The robot speaks to seated guests through small holes in its front cover, and the loudspeaker behind them needs a seat.

Its flange is 76 mm square with four M4 screws on a 62 mm square. Behind the flange the basket is 56 mm across and 26 mm deep. It weighs 150 g. Below it lies a level steel plate with two M4 threads, 50 mm apart across the robot; the point midway between them is the datum. Put the centre of the flange's seat 41 mm behind and 62 mm above the datum, facing forward and 23 degrees upward. The plate stays flat for 10 mm ahead of the datum.

The loads are small: jolts from floor joints, and 5 W of sound that must not make it rattle. We build 150 a year, indoors.

With 150 g to carry, stiffness against rattle matters more than strength. A single piece of 2 mm mild steel does it, laser-cut and bent once.

The foot is 84 mm wide and reaches 9 mm ahead of its screws, so it stays on the flat of the plate. Behind the screws the sheet bends up by 67 degrees into a leg that leans back 23 degrees from upright, which aims the loudspeaker. Because the leg leans away from the foot, a driver reaches both foot screws from above.

The leg extends 4 mm past the flange at both sides and at the top. A 60 mm hole clears the basket by 2 mm all round. In 2 mm sheet an M4 screw would have fewer than three threads, so the four holes on the 62 mm square are 5.4 mm, for press-in nuts. Powder coating finishes it.

The model, in OpenSCAD:

```openscad
// Speaker bracket, in its place in the robot: x runs backward and z up, and the datum between the plate's two threads lies at (-92, 0, 600).

$fn = 180;
eps = 0.01;

CLEAR_M4 = 4.5;   // hole for screws
CLINCH_M4 = 5.4;  // hole for self-clinching nuts
PLATE_T = 5;
WAIST_Z = 595;
WAIST_TOP = WAIST_Z + PLATE_T;
SPEAKER_X = -78;
SPEAKER_TILT = 23;
SPEAKER_UP = 64;
SPEAKER_HOLES = 62;
SPEAKER_FOOT = [-92, 25];
BOTH = [-1, 1];

WIDTH = 84;
SHEET_T = 2;
BEND_R = 2;  // inside radius
LEG = SPEAKER_UP + 42;  // straight length
SPEAKER_BORE = 60;

hinge = [SPEAKER_X, WAIST_TOP + SHEET_T + BEND_R];

// A point of the bend, or of the leg at a distance up from it, in the xz plane.
function bend(r, angle, up = 0) =
    hinge + r * [cos(angle), sin(angle)] + up * [sin(SPEAKER_TILT), cos(SPEAKER_TILT)];

module sheet() {
    steps = 32;
    sweep = 90 - SPEAKER_TILT;
    back = SPEAKER_FOOT[0] - 9;
    rotate([90, 0, 0])
        linear_extrude(WIDTH, center = true)
            polygon(concat(
                [[back, WAIST_TOP]],
                [for (i = [0:steps]) bend(BEND_R + SHEET_T, -90 + sweep * i / steps)],
                [bend(BEND_R + SHEET_T, -SPEAKER_TILT, LEG), bend(BEND_R, -SPEAKER_TILT, LEG)],
                [for (i = [steps:-1:0]) bend(BEND_R, -90 + sweep * i / steps)],
                [[back, WAIST_TOP + SHEET_T]]
            ));
}

module hole(d) {
    translate([0, 0, -eps])
        cylinder(d = d, h = SHEET_T + 2 * eps);
}

// The front of the bracket's leg, at the loudspeaker's centre; z looks away from the grille.
module speaker_place() {
    translate([hinge[0], 0, hinge[1]])
        rotate([0, SPEAKER_TILT, 0])
            translate([BEND_R, 0, SPEAKER_UP])
                rotate([0, 90, 0])
                    children();
}

difference() {
    sheet();

    for (s = BOTH)
        translate([SPEAKER_FOOT[0], s * SPEAKER_FOOT[1], WAIST_TOP])
            hole(CLEAR_M4);

    speaker_place() {
        hole(SPEAKER_BORE);
        for (i = BOTH, j = BOTH)
            translate([i * SPEAKER_HOLES / 2, j * SPEAKER_HOLES / 2, 0])
                hole(CLINCH_M4);
    }
}
```
